The two rear links of a crawler's camera lift swing side by side and need a tie between them. The same tie is the lift's upper stop. We build 300 lifts a year.

The links are 4 mm stainless plates, 12 mm wide, with 46 mm between their inner faces. Measure along them from the upper pivot. Each has two countersunk holes for M3 screws, at 53.5 and 62.5 mm, on its centre line. At full lift a flat heel on the camera carrier, 28 mm wide and hard anodised, comes up against the tie. The heel is flat from about 27 to 54 mm, and its face lies 3 mm from the links' centre line.

If someone hauls on the camera with 100 N at full lift, the heel presses with 440 N. The tie must also keep the links from leaning sideways. It is wet, gritty and in plain view.

The heel's position settles the section. Its face is 3 mm off the links' centre line, so a bar 6 mm thick, centred there, lands flat on it. Centred on the screws at 58 mm and 24 mm wide, the bar starts at 46 mm and overlaps the heel by about 8 mm.

It is milled from 6061 flat bar, 46 mm long, and hard anodised to match the face that it meets. Taken as a beam between the links, it sees 440 × 46 / 4 = 5.1 N m. With a section modulus of 24 × 6² / 6 = 144 mm³ that is 35 MPa, so steel isn't needed.

Each end has two M3 threads, 7 mm deep and 9 mm apart. One screw would let the bar turn when the heel catches its edge; two hold it, and keep the links square. The ends are tapped in a jig.

The part in build123d (millimetres):

```python
"""Link web: the tie between the rear links. Its origin is the middle of the bar, on the links' centre line and 58 mm from their upper pivot.
x runs along the links toward that pivot, y toward the heel, and z from link to link."""

import math
from dataclasses import dataclass
from build123d import *

Z = Vector(0, 0, 1)
SIDES = (-1, 1)  # signs for the bar's two ends, and for the two screws in each
COARSE = {1.6: 0.35, 2: 0.4, 2.5: 0.45, 3: 0.5, 4: 0.7, 5: 0.8, 6: 1}
POINT_ANGLE = 140


@dataclass
class Holes:
    """Like holes: their mouths, the way into the metal, and the depth of the full size.
    kind: drill, tap, ream, bottom (drilled, flat floor), flat (milled, flat floor) or seat (bored H7, flat floor). sink: 90 degree countersink."""
    name: str
    at: list
    way: Vector
    d: float
    depth: float
    kind: str = "drill"
    sink: float = 0
    fine: float = 0

    @property
    def pitch(self):
        return self.fine or COARSE[self.d]

    @property
    def pilot(self):
        """Size and depth of the drilled hole."""
        if self.kind == "tap":
            return round(20 * (self.d - self.pitch)) / 20, self.depth + 2 * self.pitch
        if self.kind == "ream":
            return round(self.d - 0.2, 1), self.depth + 0.6
        return self.d, self.depth


LINK_X = 23
WEB_W = 24
BAR_T = 6
BAR_PITCH = 9
BAR_HOLES = [Holes("link screws", [(k * BAR_PITCH / 2, 0, s * LINK_X) for k in SIDES], Z * -s, 3, 7, "tap") for s in SIDES]
SUB = Mode.SUBTRACT
PLAN_VIEW = Plane.XZ  # sections of turned shapes, in x and z


def outline(corners, plane=Plane.XY):
    """A sketch through corners (x, y). A third number rounds the corner, or chamfers it if negative; a lone number is the radius of an arc to the next corner."""
    with BuildSketch(plane) as sketch:
        with BuildLine():
            last, radius = corners[0][:2], 0
            for corner in [*corners[1:], corners[0]]:
                if not isinstance(corner, tuple):
                    radius = corner
                    continue
                RadiusArc(last, corner[:2], -radius) if radius else Line(last, corner[:2])
                last, radius = corner[:2], 0
        make_face()
        for x, y, size in (c for c in corners if isinstance(c, tuple) and len(c) == 3 and c[2]):
            (fillet if size > 0 else chamfer)(sketch.vertices().sort_by_distance((x, y, 0))[0], abs(size))
    return sketch.sketch


def turned(section, mode=Mode.ADD):
    revolve(outline(section, PLAN_VIEW), Axis.Z, mode=mode)


def drill(*sets):
    for holes in sets:
        d, depth = holes.pilot
        point = 0 if holes.kind in ("bottom", "flat", "seat") else d / 2 / math.tan(math.radians(POINT_ANGLE / 2))
        mouth = [(holes.sink / 2, 0), (holes.d / 2, (holes.sink - holes.d) / 2)] if holes.sink else [(holes.d / 2, 0)]
        below = [(d / 2, holes.depth), (d / 2, depth)] if d < holes.d else []
        with BuildPart() as tool:
            turned([(0, 0), *mouth, (holes.d / 2, holes.depth), *below, (0, depth + point)])
        with Locations(*[Plane(at, z_dir=holes.way) for at in holes.at]):
            add(tool.part, mode=SUB)


width = WEB_W

with BuildPart() as bar:
    Box(width, BAR_T, 2 * LINK_X)
    drill(*BAR_HOLES)

result = bar.part
```
